To lift dust from the floor, a small robot vacuum needs about 1.3 L/s of air from a fan wheel that sits directly on its motor, turning anticlockwise from above at 9,000 rpm with 0.6 mN m available. From the motor's upper face, the knurled 1.5 mm shaft rises 8.6 and a boss of 6.15 diameter rises 1.6; the can is 17.1 across, with free space round it below the face, a flat ceiling with a central 24 mm inlet lies 9.3 above, and the nearest side wall stands 22.6 from the axis. The air has passed a mesh but still carries fine dust, and 200,000 are needed a year.

Little height and a wide chamber suit a radial wheel. At 42 mm across it clears the nearest wall by 1.6 mm, and its tips move at π x 0.042 x 150 = 20 m/s.

The ceiling serves as the front plate, so the wheel is open and moulds in acetal without slides. The nine blades are swept backward, which holds the power down. Straight radial blades would take up to 1.2 x 0.0013 x 20² = 0.62 W, or 0.66 mN m, more than the motor's rating.

Outside the can the disc slopes down by 3 mm. That makes the blades about 8 mm high at the rim, where a flat disc above the boss would leave about 5. Disc and blades are 1.1 and 1.3 mm thick, and the blades taper by 1 degree for release.

The hub is 6.4 mm long with a 1.45 mm press bore. Pressed flush with the shaft's end, it leaves 0.7 mm to the ceiling and 0.6 to the boss.

The model, in CadQuery:

```python
"""Impeller."""

import math
import cadquery as cq

TIGHT = 0.05
SPINDLE_D = 1.5
IMPELLER_D = 42.0
BLADES = 9
IMPELLER_H = 6.4


def polar(r, degrees):
    return r * math.cos(math.radians(degrees)), r * math.sin(math.radians(degrees))


def turned(points):
    """A solid revolved about the Z axis, from corners (r, z)."""
    return cq.Workplane("XZ").polyline(points).close().revolve(360, (0, 0, 0), (0, 1, 0))


def make_impeller():
    """Open wheel with backward-curved blades; it turns anticlockwise from above. The hub's underside is at z = 0, 2.2 above the motor's upper face."""
    r, bore, eye, drop = IMPELLER_D / 2, (SPINDLE_D - TIGHT) / 2, 9.0, 3.0
    blade = (
        cq.Workplane("XY", origin=(0, 0, -drop))
        .moveTo(*polar(eye, 0))
        .threePointArc(polar((eye + r) / 2, -9), polar(r - 0.9, -25))
        .offset2D(1.3 / 2)
        .extrude(IMPELLER_H + drop, taper=1)
        .intersect(turned([(0, 0.5), (eye + 0.5, 0.5), (r, 0.5 - drop), (r, IMPELLER_H + 1), (0, IMPELLER_H + 1)]))
    )
    impeller = (
        turned([(bore + 0.2, 0), (eye + 0.5, 0), (r, -drop), (r, 1.1 - drop), (eye + 0.5, 1.1), (2.3, 1.1), (2.1, IMPELLER_H), (bore, IMPELLER_H), (bore, 0.3)])
        # the foot of the hub
        .edges(cq.selectors.BoxSelector((-2.5, -2.5, 1.0), (2.5, 2.5, 1.2), boundingbox=True))
        .fillet(1)
    )
    for i in range(BLADES):
        impeller = impeller.union(blade.rotate((0, 0, 0), (0, 0, 1), i * 360 / BLADES))
    return impeller


result = make_impeller()
```
